- Hollow shaft of a robot wrist motor. Datum: its gear-side end, z along the axis.
- Front bearing, 15 bore: z = 0 to 5.
- Gear's wave generator, 16.5 bore with a flat 7.85 from the axis: up to 14.5.
- Rear bearing, 17 bore: 22 to 27. Its oil seal, for a 17 mm shaft, runs at 28.5 to 31.5.
- Rotor, 16 bore, bonded: 38 to 49.
- Brake washers, 15.1 bore with a flat 6.9 from the axis: from 55, held by a 1 mm circlip at 60.5.
- Encoder hub, 14 bore, with a set screw: 65 to 71.
- Inside, a 10 mm cable tube passes right through and turns slowly with the joint. A bronze bush, 12 × 5, guides it at the encoder end.
- 3,030 rpm; 0.4 Nm at peak. Grease on the gear side.
- 7,500 a year.

Torque is no problem: 0.4 Nm gives less than 1 MPa between rotor and gear. What matters is that bearings, gear and seal run true at 3,030 rpm. I turn the shaft from C45, harden it and grind the seats and the seal's track.

The diameters step down from a 19.6 mm collar both ways, so every part slides on from its own end. The collar's upper face stops the rear bearing. The seal's track is 16.92 mm, just under the bearing's seat, so the bearing passes over it without scraping. A 15.8° cone at its end leads the seal's lip on.

The 11 mm bore clears the cable tube by 0.5 mm all round. A 12 mm counterbore, 5.5 mm deep, holds the bush. There the wall goes down to 0.8 mm under the flat, the thinnest place, which carries only the encoder.

One flat drives the wave generator. A second, from the brake to the end, keys the washers and takes the hub's set screw.

The part in build123d (millimetres):

```python
"""Small motor shaft. z = 0 is where the joint's two axes meet, so the gear-side end lies at z = -54."""

from math import radians, tan
from types import SimpleNamespace as Sizes
from build123d import *

LARGE = Sizes(
    r=58, port_r=57, port=67.5, mouth=-63.5, mate=-70.5, rim=40, rim_slope=20, blend=8,
    crown=66, crown_edge=10, post_r=50, post_angles=(45, 135, 225, 315), cap_post=18, rib_angles=(77, 90, 103, 257, 270, 283), reliefs=(),
    seat=-22, gear_r=55, gear_length=34, race_r=46, spline_r=42.5, spline_width=10, cup_r=31,  # size 25 gear
    screw=4, gear_holes=(51, 12), spline_holes=(38.5, 16), gear_screw=30, spline_screw=20,
    rear=(30, 42, 7), front=(25, 37, 7), seal=(30, 40, 4), preload=1.5, lip_seal=(100, 112, 4),
    shaft_bore=20, cam_seat=28, rotor_seat=28, brake_seat=26, hub_seat=25, key_angle=210, axle=(16, 18), bush=22,
    brake_flat=12.2, disc_spring=Sizes(thickness=0.7, free=1.7, fitted=1.3), shim=37, clip=Sizes(thickness=1.2, groove=24.9, width=3.1),
    floor=-18, stator_r=38, rotor_r=22, stack=19, end_turns=4.5, deck=12, window=(18, -8, 30),
    star_r=42.5, washer_r=18.5, pin_r=45, pin_angle=180, bridge_x=45, ear_r=42, ear_angles=(90, 155, 205, 270), web_angles=(172, 175, 185, 188),
    disc_r=25, leg_r=49, head_angle=90, magnet_r=15, board_r=54, board_notch=43, plate_gap=30.5, tie_y=15.5,
    grommet={"J2": (0, -3.4, 3.2), "J8": (-4.4, -1, 2.8), "J4": (0, 3.4, 1.6)},  # x, y and bore of the hole for each socket's wires
    trunk={"J1": (7, -23, 0), "J2": (34, -9, 180)},  # x, y and angle of the Nano-Fit sockets
)
SMALL = Sizes(
    r=38, port_r=37.7, port=41.2, mouth=-53, mate=-58.5, rim=24, rim_slope=23, blend=4,
    crown=52, crown_edge=9, post_r=30, post_angles=(60, 180, 300), cap_post=15, rib_angles=(),
    reliefs=((180, 3, 39), (146, 17, 32)),  # the rib and the panel on the cap's skirt: angle, width, top
    seat=-25, gear_r=35, gear_length=23.5, race_r=28.5, spline_r=25, spline_width=6, cup_r=17.8,  # size 14 gear
    screw=3, gear_holes=(32, 8), spline_holes=(22, 8), gear_screw=22, spline_screw=16,
    rear=(17, 26, 5), front=(15, 24, 5), seal=(17, 25, 3), preload=1.2, lip_seal=(62, 72, 3),
    shaft_bore=11, cam_seat=16.5, rotor_seat=16, brake_seat=15, hub_seat=14, key_angle=185, axle=(8, 10), bush=12,
    brake_flat=6.8, disc_spring=Sizes(thickness=0.4, free=0.9, fitted=0.65), shim=21, clip=Sizes(thickness=1, groove=14.3, width=2.2),
    floor=-21.5, stator_r=22, rotor_r=12.5, stack=10, end_turns=4, deck=-1, window=(15, -7, 20),
    star_r=26, washer_r=11, pin_r=28.5, pin_angle=228, bridge_x=28.5, ear_r=27, ear_angles=(120,), web_angles=(218, 238, 333),
    disc_r=16, leg_r=31, head_angle=120, magnet_r=11, board_r=34, board_notch=26, plate_gap=21.5, tie_y=12.2,
    grommet={"J2": (0, -1.7, 2.2), "J4": (0, 1.7, 1.4)}, trunk={},
)
for s in (LARGE, SMALL):
    s.spline = s.seat - s.gear_length  # the gear's output face
    s.race = s.spline + s.spline_width  # the face that the gear screws bear on
    s.rear_z = s.seat - 2 - s.rear[2]
    s.front_z = s.spline - 0.5 - s.front[2]
    s.seal_z = s.seat - 0.5
    s.stack_z = s.deck - 1 - s.end_turns - s.stack
    s.web = s.mate + (1 if s is LARGE else -1.2)  # the output flange's outer face round the cable axle
    s.lip_z = s.mouth + (1.5 if s is LARGE else 0.3) + s.lip_seal[2]  # the shoulder of the output seal
    s.spline_seat = s.web + s.screw + 0.5
SEAL_LEAD = 15
BUSH_SEAT = 5.5
DRAFT = 1.5
WASHER = 1.5
STAR_Z = 3.5
STAR = 1.5
SHIM = 0.3
DISC_SPRING_Z = STAR_Z + STAR + WASHER
HUB_Z = 12
SHAFT_TOP = 18
CUT = Mode.SUBTRACT


def slope(length, angle=DRAFT):
    return length * tan(radians(angle))


def outline(points, plane=Plane.XZ):
    with BuildSketch(plane) as sketch:
        Polygon(*points, align=None)
    return sketch.sketch


def spin(points, mode=Mode.ADD, at=Location()):
    """Revolves a half section (r, z) about the z axis of at."""
    revolve(at * outline(points), at.z_axis, mode=mode)


def block(x, y, z, mode=Mode.ADD, at=Location()):
    with Locations(at * Pos(sum(x) / 2, sum(y) / 2, sum(z) / 2)):
        Box(x[1] - x[0], y[1] - y[0], z[1] - z[0], mode=mode)


def clip_z(s):
    return DISC_SPRING_Z + s.disc_spring.fitted + SHIM


def journals(s):
    """The ground seats: front bearing, wave generator, rear bearing, and the seal's track, which that bearing clears. Diameter, start, end."""
    track, land = s.seal[0] - 0.08, s.rear_z + s.rear[2] + 0.5
    cone = (track - s.rotor_seat) / 2 / tan(radians(SEAL_LEAD))
    return [(s.front[0] + 0.01, s.front_z, s.spline - 0.5), (s.cam_seat + 0.02, s.spline - 0.5, s.race + 3), (s.rear[0] + 0.01, s.rear_z, land), (track, land, round(s.stack_z + 0.3 - cone, 1))]


def shaft_section(s, stock=0):
    """Seats from the gear's end: front bearing, wave generator, collar, rear bearing, seal with its lead-in cone (DIN 3760), rotor, brake, encoder; inside, the axle's bush."""
    bore, collar, top, clip = s.shaft_bore / 2, s.rear[0] / 2 + 1.3, s.deck + SHAFT_TOP, s.deck + clip_z(s)
    (front, cam, rear, track), rotor, brake, hub = ((d / 2 + stock, end) for d, _, end in journals(s)), s.rotor_seat / 2 - 0.02, s.brake_seat / 2 - 0.05, s.hub_seat / 2 - 0.01
    seats = [(rear[0], track[1] - slope(stock, 90 - SEAL_LEAD))] if stock else [rear, track]  # the step between them is ground
    steps = [front, cam, (collar, s.rear_z), *seats, (rotor, s.deck + STAR_Z - WASHER), (brake, clip - 0.1),
             (s.clip.groove / 2, clip + s.clip.thickness), (brake, s.deck + HUB_Z), (hub, top - 0.4)]  # groove to DIN 471
    points = [(bore, s.front_z), (front[0] - stock - 0.4, s.front_z), (front[0], s.front_z + 0.6 + 1.5 * stock)]
    for (r, z), (after, _) in zip(steps, steps[1:]):
        points += [(r, z), (after, s.stack_z + 0.3 if after == rotor else z)]
    return points + [steps[-1], (hub - 0.3, top), (s.bush / 2 + 0.2, top), (s.bush / 2, top - 0.5), (s.bush / 2, top - BUSH_SEAT), (bore, top - BUSH_SEAT)]


def shaft_flat(s):
    return s.front[0] / 2 + (0.7 if s is LARGE else 0.3)


LARGE.leads = Sizes(motor=("AWG18", 9.2), phases="WVU", pitch=1.8, length=62, flat_length=27, motor_lane=48.5, motor_arch=(45, 4, 3), window_z=8, lane=(50, 5), brake=(2, 12),
                    arches={"J1": (34, 41, -24, 5), "J2": (26, 6, -6, 9), "J3": (45, 40, 24, 19), "J4": (50, 6, 13, 20), "J8": (47, -2, 10, 19)})
SMALL.leads = Sizes(motor=("AWG24", 1.3), phases="UVW", pitch=1.1, length=70, flat_length=20, motor_lane=31, motor_arch=(25, 0, 16), window_z=3, lane=(31, 4.5), brake=(-2.5, 10.5),
                    arches={"J1": (30, 25, -18, 14), "J2": (34, 4, -8, 17), "J3": (29, 25, 18, 13), "J4": (31, 1.5, 8, 15)})
s = SMALL

with BuildPart() as part:
    spin(shaft_section(s))
    block((shaft_flat(s), s.r), (-s.r, s.r), (s.front_z, s.race + 3), CUT)
    block((s.brake_flat, s.r), (-s.r, s.r), (s.deck + STAR_Z - WASHER, s.deck + SHAFT_TOP), CUT)

result = part.part
```
